A toothed belt tends to climb off the open upper end of a pulley in a robot's base. This part must stop it there, and come off again so that the belt can be changed.

Datum: the pulley's upper face and axis.
- The pulley is Ø45.1 over its teeth; the belt's back runs at Ø47.7, and its edge 0.5 mm below the face.
- Six M3 screws on a 33.5 mm circle hold the pulley to its shaft, and can hold this part too.
- A sleeve with a head Ø26.7 stands in the middle and turns at another speed.
- Room: Ø70, and 6 mm up to a bush on the sleeve, screw heads included. The bush is Ø32. It snaps on after this part is screwed down, and comes off before it.
- Up to 5,625 rpm; only light thrust from the belt's edge.
- Needed: 800 a year.

This is a flat ring, so it is laser-cut from 1.52 mm steel sheet and zinc-plated. No bending or turning is needed.

The outside is Ø50. It stands 1.2 mm beyond the belt's back, so the whole edge of the belt bears on it. The bore is 28 mm, which passes the sleeve's head with 0.65 mm to spare all round once the bush is off.

Six 3.4 mm holes take the screws that hold the pulley anyway, so the disc adds no fastener. They leave 1 mm of metal to the bore, which is enough because the heads clamp the ring flat on the pulley there. With a 3 mm screw head on top the stack is 4.5 mm high, 1.5 mm under the bush.

CAD program (build123d, mm):

```python
"""Shoulder pulley flange."""

import math
from types import SimpleNamespace
from build123d import *

THIN = 1.52
CLEAR = {3: 3.4, 4: 4.5, 5: 5.5, 6: 6.6}
UP = (0, 0, 1)
AFT = (1, 0, 0)
LEFT = (0, 1, 0)
BELOW = (Align.CENTER, Align.CENTER, Align.MAX)


def polar(radius, angle, centre=(0, 0)):
    return (centre[0] + radius * math.cos(math.radians(angle)), centre[1] + radius * math.sin(math.radians(angle)))


def bolt_circle(diameter, count, start=0, centre=(0, 0)):
    return [polar(diameter / 2, start + 360 * k / count, centre) for k in range(count)]


SHOULDER = SimpleNamespace(outer=110, ring=25, spline=85, pilot=66, out_pilot=88, shaft=38, bore=29, shaft_top=20, screw=4, tap=10,
                           flange_circle=102, spline_circle=77, hub_circle=33.5, sleeve_circle=46, sleeve=(26, 24, 54, 86), pulley_bore=28)
ELBOW = SimpleNamespace(outer=90, ring=18, spline=70, pilot=52, out_pilot=70, shaft=35, bore=25, shaft_top=19, screw=3, tap=7,
                        flange_circle=84, spline_circle=62, hub_circle=30.5, sleeve_circle=41, sleeve=(24, 22, 47, 78), pulley_bore=25)
REDUCER_SCREWS = 12
SPLINE_H = 6
for unit in (SHOULDER, ELBOW):
    unit.depth = SPLINE_H + unit.ring
    unit.register = unit.shaft + 1  # centres the sleeve in the output
    unit.spline_screws = bolt_circle(unit.spline_circle, REDUCER_SCREWS, 15)
    unit.flange_screws = bolt_circle(unit.flange_circle, REDUCER_SCREWS, 15)
    unit.hub_screws = bolt_circle(unit.hub_circle, 6)
    unit.sleeve_screws = bolt_circle(unit.sleeve_circle, 3)
DISC_D = 50


def seat(spot, level, out=UP):
    """The place of a hole or screw on a face that looks along out. The spot is (x, y), (y, z) or (x, z)."""
    a, b = spot
    origin = (a, b, level) if out[2] else (level, a, b) if out[0] else (a, level, b)
    return Location(Plane(origin, x_dir=LEFT if out[0] else AFT, z_dir=out))


def seats(spots, level, out=UP):
    return [seat(spot, level, out) for spot in spots]


def drilled(spots, level, d, depth, out=UP):
    with Locations(*seats(spots, level, out)):
        Cylinder(d / 2, depth, align=BELOW, mode=Mode.SUBTRACT)


def half_section(points):
    with BuildSketch(Plane.XZ) as section:
        Polygon(*points, align=None)
    return section.sketch


def tube_section(bore, outside, z0, z1):
    return [(bore / 2, z0), (outside / 2, z0), (outside / 2, z1), (bore / 2, z1)]


unit = SHOULDER

with BuildPart() as flange:
    revolve(half_section(tube_section(unit.pulley_bore, DISC_D, 0, THIN)), Axis.Z)
    drilled(unit.hub_screws, THIN, CLEAR[3], THIN)

result = flange.part
```
